On the back of a therapy glove, a small air distributor lies in a shallow base. Design the lid.

Datum: centre of the base's rim plane, X across the hand, Y toward the fingers.
- The base's rim is a 55 x 31 mm oblong with fully round ends and 1.5 mm walls.
- The distributor is a 7 mm cylinder along X, 48.5 mm long, with its axis in the rim plane. A plug in each end has a 6.4 mm cap that stands out by 1 mm, which makes it 50.5 mm overall. It must not shift.
- Four 5 mm tubes leave forward at X = ±6.5 and ±19.5. Rearward, a 5 mm tube leaves at X = 3.8 and a 7 mm hose at X = -3.8. All axes lie in the rim plane.
- A tug on a tube must not reach the distributor's barbs.
- Two 2.2 mm thread-forming screws come up from the base at X = ±15, Y = -8, and stand 3.5 mm above the rim plane. Round recesses there, 4.6 mm across and 1 mm deep, can locate the lid.
- Sleeves brush over it. 30,000 a year.

Moulded ABS gives the lid its grips, supports and screw posts in one piece. It repeats the base's outline, stands 6.5 mm high with 1.5 mm walls, and has a 2.5 mm round edge so that sleeves slide over it.

Six half-round notches in the rim hold the tubes. Each has a radius 0.2 mm smaller than its tube's, so closing the lid pinches the soft wall and a tug goes into the shells. Two ribs at X = ±13, hollowed to the distributor's 3.5 mm radius, hold it down in the base.

The screw posts hang from the ceiling and end 1 mm below the rim. Those ends drop into the base's recesses and locate the lid before any screw is in. Their 1.7 mm holes give the screws 4.5 mm of engagement and stop at the ceiling, so the outside stays closed.

CAD program (CadQuery, mm):

```python
"""Manifold cover."""

import cadquery as cq

TUBE = (5, 3)
HOSE = (7, 4)
MANIFOLD_L, MANIFOLD_W, MANIFOLD_H, MANIFOLD_WALL, MANIFOLD_EDGE = 55, 31, 13, 1.5, 2.5
PORT_PITCH, REAR_PORT_X, NOTCH_GRIP = 13, 3.8, 0.2
PORT_X = [PORT_PITCH * (1.5 - k) for k in range(4)]
GALLERY_R = 3.5
COVER_SCREWS = [(-15, -8), (15, -8)]
DRAFT = 1


def turned(*points):
    """A profile of (radius, z) turned about Z."""
    return cq.Workplane("XZ").polyline(points).close().revolve(360, (0, 0), (0, 1))


def manifold_body(inset=0):
    """A drafted body with its rim at z = 0 and a round edge on top; inset gives the room inside it."""
    return (
        cq.Workplane("XY")
        .slot2D(MANIFOLD_L - 2 * inset, MANIFOLD_W - 2 * inset)
        .extrude(MANIFOLD_H / 2 - inset, taper=DRAFT)
        .edges(">Z")
        .fillet(MANIFOLD_EDGE - inset)
    )


def tube_notches():
    start, length = GALLERY_R + 1.5, MANIFOLD_W / 2 - GALLERY_R - 0.5
    notches = (
        cq.Workplane("XZ", origin=(0, start, 0))
        .pushPoints([(x, 0) for x in PORT_X])
        .circle(TUBE[0] / 2 - NOTCH_GRIP)
        .extrude(-length)
    )
    for x, tube in ((REAR_PORT_X, TUBE), (-REAR_PORT_X, HOSE)):
        notches = notches.union(
            cq.Workplane("XZ", origin=(x, -start, 0)).circle(tube[0] / 2 - NOTCH_GRIP).extrude(length)
        )
    return notches


def manifold_half():
    """A shell with notches that grip the six tubes against a pull, and two saddles for the distributor."""
    saddle_profile = (
        cq.Sketch()
        .push([(-PORT_PITCH, 0), (PORT_PITCH, 0)])
        .rect(1.1, 9)
        .reset()
        .vertices()
        .fillet(0.3)
    )
    saddles = (
        cq.Workplane("XY", origin=(0, 0, ceiling))
        .placeSketch(saddle_profile)
        .extrude(1.5 - ceiling, taper=DRAFT)
    )
    gallery = cq.Workplane("YZ").circle(GALLERY_R).extrude(20, both=True)
    return (
        manifold_body()
        .cut(manifold_body(MANIFOLD_WALL))
        .union(saddles)
        .cut(gallery)
        .cut(tube_notches())
    )


ceiling = MANIFOLD_H / 2 - MANIFOLD_WALL
post = turned((0, -1), (1.95, -1), (2.25, -0.7), (2.35, ceiling), (0, ceiling))  # its end is the pilot
screw_hole = turned((0, -1), (0.88, -1), (0.83, ceiling), (0, ceiling))

result = manifold_half()
for x, y in COVER_SCREWS:
    result = result.union(post.translate((x, y, 0))).cut(screw_hole.translate((x, y, 0)))
```
